Two pipes carry coolant at -15 °C between a chiller's pump and its rear ports, one out and one back. Each needs lagging where it crosses the warm space under the cover.

- Pipe: 12 mm outside. It rises from an insulated plate, turns level on a 24 mm centre-line radius, and runs to the rear with its axis 33 mm above the top of that plate's insulation.
- A hose begins 50 mm behind the upright part's axis; the lagging ends there.
- The pipes are 45 mm apart.
- Room from the pipe's axis: 13 mm to the motor's flange at the foot, 17 mm to the cover above and, at one pipe's rear end, 12.4 mm to another lagged line beside it.
- The pipe's far end is open when the lagging goes on.
- Room air at 28 °C.
- 4,000 pieces a year.

Closed-cell foam tube is bought by length, cut, and pushed on over the open end. It takes the 24 mm bend from the pipe, so it needs no mould and no seam.

The bore is 12 mm, to sit close without an air gap. The wall is 6 mm, which makes it 24 mm outside. That leaves 0.4 mm to the other lagged line, 1 mm to the motor's flange and 5 mm to the cover, so a much thicker wall would not go in.

The length along the axis is 9 + 38 + 26 = 73 mm, from the plate's insulation to the hose. It lets in about 0.7 W. At the coldest setting its surface is near 13 °C, which is the dew point of the room air at only 40 % humidity, so it will still sweat lightly on most days, not just in humid air.

The part in FreeCAD (millimetres):

```python
"""Pipe foam."""

import FreeCAD as App
import Part
from FreeCAD import Vector
from math import degrees, tan

SKIN = 1
SHEET = 1.5
SHELF = 185
PORT_Y = (-34, 11)
PORT_Z = 354
TANK_X = 195
TANK_H = 100
SPACER_H = 2
TRAY_T = 2
FLOOR_FOAM = 9
PUMP_FOAM = 8
TRAY_Z = SHELF + TRAY_T
TANK_Z = TRAY_Z + 2 * FLOOR_FOAM
RIM_Z = TANK_Z + TANK_H
LID_Z = RIM_Z + SKIN + SPACER_H
LID_TOP = LID_Z + SHEET
PUMP, PUMP_Z, PIPE_X = (TANK_X, sum(PORT_Y) / 2), TANK_Z + 6, 45
CHAMBER_H, WEB, RETURN_H = 9, 2.5, 8
STAGE = CHAMBER_H + WEB + RETURN_H + SHEET
PLATE_Z = LID_TOP + SPACER_H
MOTOR_Z = PLATE_Z + SHEET + PUMP_FOAM
PIPE = (12, 1, 24)
LAGGED_D = 24
PIPE_PATH = [(0, 0, PUMP_Z + STAGE), (0, 0, PORT_Z), (68, 0, PORT_Z)]
HOSE_X = 290
PIPE_SLEEVE = ([(0, 0, MOTOR_Z), PIPE_PATH[1], (HOSE_X - PUMP[0] - PIPE_X, 0, PORT_Z)], LAGGED_D, (LAGGED_D - PIPE[0]) / 2, PIPE[2])


def ring(d, wall, centre, direction):
    """Cross-section of the tube, square to direction."""
    circles = [Part.makeCircle(r, centre, direction) for r in (d / 2, d / 2 - wall)]
    return Part.makeFace([Part.Wire([c]) for c in circles], "Part::FaceMakerBullseye")


def bent_tube(path, d, wall, radius):
    """Straights and bends through the corners of path, from its first point as origin."""
    points = [Vector(*p) - Vector(*path[0]) for p in path]
    end = points[0]
    pieces = []
    for a, b, c in zip(points, points[1:], points[2:]):
        come, go = (b - a).normalize(), (c - b).normalize()
        angle = come.getAngle(go)
        back = radius * tan(angle / 2)
        start = b - come * back
        if (start - end).Length > 0.001:
            pieces.append(ring(d, wall, end, come).extrude(start - end))
        axis = come.cross(go).normalize()
        centre = start + axis.cross(come) * radius
        pieces.append(ring(d, wall, start, come).revolve(centre, axis, degrees(angle)))
        end = b + go * back
    last = points[-1] - end
    pieces.append(ring(d, wall, end, last).extrude(last))
    return pieces[0].multiFuse(pieces[1:]).removeSplitter()


result = bent_tube(*PIPE_SLEEVE)
Part.show(result)
```
